The front of a black, powder-coated rack unit needs a glossy band that carries the product's name. Measured from the panel's centre line, the free face runs from 161 mm on the left, where an outlet's rim ends, to 164 mm on the right, where a switch guard's foot begins. Its flat part is 36.7 mm high. Hands and cases brush along the band, and it sees only dry rooms and an occasional wipe. It carries no load and must not be removable without tools. 20,000 are needed a year.

With no load to carry, a self-adhesive film is enough, and it needs no holes in the panel. I choose glossy polycarbonate, 0.5 mm thick, which lies flat and stands up to wiping.

The strip is 239 x 13 mm. That leaves 86 mm of the free length and well over half of the height. Its corners are rounded by 0.5 mm, because a sharp corner of film is the first place to lift when something brushes past. The outline is a plain rectangle, cut on a steel-rule die.

CAD program (FreeCAD, mm):

```python
"""Name strip. The origin is the middle of its glued face, 43.5 mm right of the panel's centre line and at the panel's mid-height; +Y is up and +Z points out of the panel."""

import FreeCAD as App
import Part
from FreeCAD import Vector

STRIP_L = 239
STRIP_H = 13
FILM_T = 0.5
FILM_R = 0.5

strip = Part.makeBox(STRIP_L, STRIP_H, FILM_T, Vector(-STRIP_L / 2, -STRIP_H / 2, 0))
upright_edges = [
    e for e in strip.Edges
    if abs(e.Vertexes[0].Z - e.Vertexes[-1].Z) > FILM_T / 2
]
result = strip.makeFillet(FILM_R, upright_edges)

Part.show(result)
```
